In eight places on the robot a removable sheet-metal cover meets another panel at a right angle. I want one small piece that serves all eight: fixed for good to one panel, and offering an M5 thread to the other.

Use the inside corner where the two panels meet as datum. The screw comes through the second panel 15 mm from the first. The panels are steel, 1.2 to 4 mm thick. There is room for 26 mm along the first panel, 30 mm along the second and 30 mm of width.

With the rear panel off, the two front ones each carry 17 N of the shell's weight. During service someone may tug a cover, so allow 100 N along the screw. The thread is used at every service and must stay free of paint. That makes 1,600 a year.

A folded angle gives one face to weld and one to screw. It is 2 mm S235, which welds to steel panels of every thickness here, laser cut, tumbled and bent once.

Two millimetres is too thin to tap for an M5 that is undone at every service. The foot therefore has a 6.4 mm hole for a press-in nut, 15 mm from the outer face of the upright. With a foot of 24 mm, the hole's centre is 9 mm from the free edge, and the nut's 8.7 mm body stays clear of the bend.

The width is 24 mm. A tug of 100 N at the nut acts 13 mm from the upright: 1,300 N mm on 24 × 2² / 6 = 16 mm³ is 81 MPa. The upright is 22 mm high, which leaves 18 mm of flat above the bend for the weld. The thread is masked for powder coating.

The part in FreeCAD (millimetres):

```python
"""Cleat."""

import math

import FreeCAD as App
import Part
from FreeCAD import Vector

UP = Vector(0, 0, 1)
CLINCH = {4: (5.4, 7.9, 2), 5: (6.4, 8.7, 2), 6: (8.7, 11, 4)}  # shank, body, height
SHEET = 2
CLEAT_W, CLEAT_FOOT, CLEAT_H, CLEAT_HOLE = 24, 24, 22, 15


def level(points, z):
    return [Vector(x, y, z) for x, y in points]


def holes(shape, d, points, way, depth):
    return shape.cut([Part.makeCylinder(d / 2, depth, p, way) for p in points])


def rounded(corners):
    """The closed wire through corners, each a point and its radius."""
    bends = []
    for k, (p, r) in enumerate(corners):
        if not r:
            bends.append((p, None, p))
            continue
        before = (corners[k - 1][0] - p).normalize()
        after = (corners[(k + 1) % len(corners)][0] - p).normalize()
        half = before.getAngle(after) / 2
        reach = r / math.tan(half)
        middle = p + (before + after).normalize() * (r / math.sin(half) - r)
        bends.append((p + before * reach, middle, p + after * reach))
    edges = []
    for k, (start, middle, end) in enumerate(bends):
        edges.append(Part.LineSegment(bends[k - 1][2], start).toShape())
        if middle is not None:
            edges.append(Part.Arc(start, middle, end).toShape())
    return Part.Wire(edges)


def folded(points, t, radii=None):
    """The section of a bent sheet: points run along one face, the metal lies on their left; inner radii are t unless given."""
    face = [Vector(x, 0, z) for x, z in points]
    runs = [(b - a).normalize() for a, b in zip(face, face[1:])]
    lefts = [Vector(-run.z, 0, run.x) for run in runs]
    back = [p + (a + b) * (t / (1 + a.dot(b))) for p, a, b in zip(face, lefts[:1] + lefts, lefts + lefts[-1:])]
    face_radii, back_radii = [0], [0]
    for k, r in enumerate(radii or [t] * (len(face) - 2), 1):
        outside = runs[k - 1].cross(runs[k]).y < 0
        face_radii.append(r + t * outside)
        back_radii.append(r + t * (not outside))
    face_radii.append(0)
    back_radii.append(0)
    corners = list(zip(face + back[::-1], face_radii + back_radii[::-1]))
    return Part.Face(rounded(corners))


w = CLEAT_W
foot = CLEAT_FOOT
h = CLEAT_H
t = SHEET
screws = [(CLEAT_HOLE, 0)]
d = CLINCH[5][0]

section = folded([(0, h), (0, 0), (foot, 0)], t)
part = section.translated(Vector(0, -w / 2, 0)).extrude(Vector(0, w, 0))
part = holes(part, d, level(screws, 0), UP, t)

result = part
Part.show(result)
```
